This wheel puts chain drive on the axles of a pallet shuttle. The front axle has one. The rear has two side by side, one driven by the motor and one passing drive to the front, with chain lines 24 mm apart. Chain is 08B-1: pitch 12.7 mm, plates 11.8 mm high, 15 mm over the outer plates. The axle is 31.75 mm bar. Its key, 10 x 8 x 45 mm with round ends, stands 3 mm out of the bar; the two rear wheels share one, half each. Peak torque is 128 N m. Below the axle's centre there is 47.5 mm of room for the chain. More teeth mean less chain pull, so use that room. 450 a year, in dust, with little greasing.

Room below sets the tooth count. With 20 teeth the pitch radius is 40.6 mm and the chain's plates reach 46.5 mm. With 21 they would reach 48.5 mm and rub. At peak the pull is 128 N m / 40.6 mm = 3.15 kN.

The wheel is 24 mm long, with its 7.2 mm teeth flush at one end. Two butted together therefore set the chain lines 24 mm apart, with 9 mm of air between the chains' plates. The hub is 56 mm across, well inside the plates. It leaves about 9 mm over the keyway for an M6 set screw.

The key drives with 128 N m / 15.9 mm = 8.1 kN on 3 x 17.5 mm, about 153 MPa, which C45 bears. The blank is turned, the teeth milled and the keyway broached. The teeth are induction-hardened against dust and poor greasing, and the bore is ground afterwards.

The model, in CadQuery:

```python
"""Axle sprocket."""

import math
import cadquery as cq

LEAD_IN = 0.5
CHAIN_08B = (12.7, 8.51, 11.8, 7.75, 15.0, 7.2)
SEATING_ANGLE = 135  # Of a roller in its gap, less 90 / teeth
AXLE_TEETH = 20
SPROCKET_HUB_D, TRAVEL_SPROCKET_L = 56, 24
SHAFT_D, HUB_BORE = 31.75, 31.8
KEY = (10, 8, 5)
KEYWAY_PLAY, KEYWAY_ROOM = 0.05, 0.3


def key_top(shaft, key):
    return shaft / 2 - key[2] + key[1]


def keyway(shaft, key, length, play=KEYWAY_PLAY):
    """A keyway toward +x."""
    return cq.Workplane("XY").box(key_top(shaft, key) + KEYWAY_ROOM, key[0] + play, length, centered=(False, True, False))


def pitch_radius(chain, teeth):
    return chain[0] / 2 / math.sin(math.pi / teeth)


def tooth_gap(chain, teeth, start, length):
    """The gap that lies on +y, to ISO 606: a roller seat between two flanks that lean away from it, and run on past the tips."""
    roller, radius = chain[1], pitch_radius(chain, teeth)
    seat, half = roller / 2 + 0.1, math.radians(SEATING_ANGLE - 90 / teeth) / 2
    flank_r = roller * (0.12 * (teeth + 2) + 0.008 * (teeth**2 + 180)) / 2
    sweep = roller / flank_r
    x = (seat + flank_r) * math.sin(half)
    y = radius - (seat + flank_r) * math.cos(half)
    foot, flank, tip = [
        (x - flank_r * math.sin(half - share * sweep), y + flank_r * math.cos(half - share * sweep))
        for share in (0, 0.5, 1)
    ]
    other = lambda p: (-p[0], p[1])
    return (
        cq.Workplane("XY", origin=(0, 0, start))
        .moveTo(*tip)
        .threePointArc(flank, foot)
        .threePointArc((0, radius - seat), other(foot))
        .threePointArc(other(flank), other(tip))
        .close()
        .extrude(length)
    )


def tip_radius(chain, teeth):
    return round(pitch_radius(chain, teeth) + 0.38 * chain[1], 1)


teeth = AXLE_TEETH
bore = HUB_BORE
shaft = SHAFT_D
key = KEY
hub = SPROCKET_HUB_D

tip, length = tip_radius(CHAIN_08B, teeth), TRAVEL_SPROCKET_L
rim = length - CHAIN_08B[5]

# The turned half section, through (r, z)
wheel = (
    cq.Workplane("XZ")
    .polyline([
        (bore / 2, LEAD_IN),
        (bore / 2 + LEAD_IN, 0),
        (hub / 2 - LEAD_IN, 0),
        (hub / 2, LEAD_IN),
        (hub / 2, rim),
        (tip - 1, rim),
        (tip, rim + 1),
        (tip, length - 1),
        (tip - 1, length),
        (bore / 2 + LEAD_IN, length),
        (bore / 2, length - LEAD_IN),
    ])
    .close()
    .revolve(360, (0, 0, 0), (0, 1, 0))
)

gap = tooth_gap(CHAIN_08B, teeth, rim, CHAIN_08B[5])
for k in range(teeth):
    wheel = wheel.cut(gap.rotate((0, 0, 0), (0, 0, 1), k * 360 / teeth))

# A keyway, and the thread for a set screw over it
wheel = wheel.cut(keyway(shaft, key, length))
screw = cq.Workplane("YZ", origin=(shaft / 2, 0, rim / 2)).circle(6 / 2).extrude(hub / 2 - shaft / 2)
wheel = wheel.cut(screw)

result = wheel
```
